Fabric bellows cover the front of a robot column and fold up and down at 660 mm/s. Something must steer their edges and close the gap beside them against dust.

Take the column's front face and side face as datum; the corner between them has a radius of 15.9 mm. Every fold has a plastic stiffener with a slot at its edge. The slot lies from 15.2 to 21.4 mm ahead of the front face and ends 27.9 mm outside the side face. It has to run along the part freely without unhooking.

The column's foot flange and its top cap are 3,243.7 mm apart, and the folds travel nearly all of that. The load is only friction and the fabric's own weight, 1.6 kg a bellows. The column is steel, welded and then painted. The weld that joins it to its foot flange stands out round it as a 4.5 mm fillet. One part for each front corner makes 400 a year.

A long straight edge with almost no load is a job for rolled stock. An S235 angle of 31.75 × 25.4 × 3.175 mm, sawn to length, needs only two corners cut off and welds to the steel column.

The 25.4 mm leg stands out sideways into the slots. Its 3.175 mm thickness leaves 1.5 mm of play before and behind in the 6.2 mm slot, and its tip stays 3 mm short of the slot's end.

The other leg runs back past the front face by nearly 12 mm and meets the column on its rounded corner, where it can be stitch-welded. It also closes the side behind the fabric.

At 3,242.7 mm a guide that stands on the flange ends 1 mm under the cap, so the cap seats on the column and not on the guides.

With a square end, the rear leg would land on the column's foot weld, which would lift the guide by 4.5 mm and put its top 3.5 mm above the cap's seat. The weld reaches 9.4 mm along that leg from the edge that meets the column. A corner of 12 × 12 mm is cut off there, which leaves 2.6 mm for a heavier bead. The leg's upper end has the same cut, so one guide, turned end for end, fits either corner of the column, and all 400 are alike. Sealant closes what the cuts leave open, over the weld and under the cap.

The part in build123d (millimetres):

```python
"""Bellows guide. Its heel lies on the Z axis: one leg runs back to the tube's corner, the other stands out into the bellows' notches."""

from collections import namedtuple
from build123d import *

Reducer = namedtuple("Reducer", "output body flange pcd count bolt z_case z_flange z_seat z_top height bearing out_pcd out_count out_bolt bore")
RV_200C = Reducer(260, 340, 394, 364, 16, 10, 27, 68, 90, 100, 110, (250, 300, 20), 200, 9, 16, 112)
CARRIER_Z = 215
TURRET_Z = CARRIER_Z + RV_200C.z_seat
TURRET_HIGH = 80
PLATE_THICK = 18.5
PLATE_Z = TURRET_Z + TURRET_HIGH
FLANGE_THICK = 18.5
PLATE_TOP = PLATE_Z + PLATE_THICK
SHIM_THICK = 1
FLANGE_Z = PLATE_TOP + SHIM_THICK
TUBE_Z, TUBE_TOP = FLANGE_Z + FLANGE_THICK, 3654
TRACK_DEEP = 31.75
TRACK_WIDE = 25.4
TRACK_WALL = 3.175
TRACK_CUT = 12  # off the rear leg's corners, to clear the weld round the column's foot whichever end is down
END_THICK = 12.7
CAP_Z = TUBE_TOP + END_THICK
TRACK_LONG = CAP_Z - 1 - TUBE_Z


def block(xs, ys, zs, mode=Mode.ADD):
    with Locations((min(xs), min(ys), min(zs))):
        Box(abs(xs[1] - xs[0]), abs(ys[1] - ys[0]), abs(zs[1] - zs[0]), align=Align.MIN, mode=mode)


with BuildPart() as guide:
    block((0, TRACK_DEEP), (0, TRACK_WALL), (0, TRACK_LONG))
    block((0, TRACK_WALL), (0, TRACK_WIDE), (0, TRACK_LONG))
    chamfer(guide.edges().filter_by(Axis.Y).sort_by(Axis.X)[-2:], TRACK_CUT)

result = guide.part
```
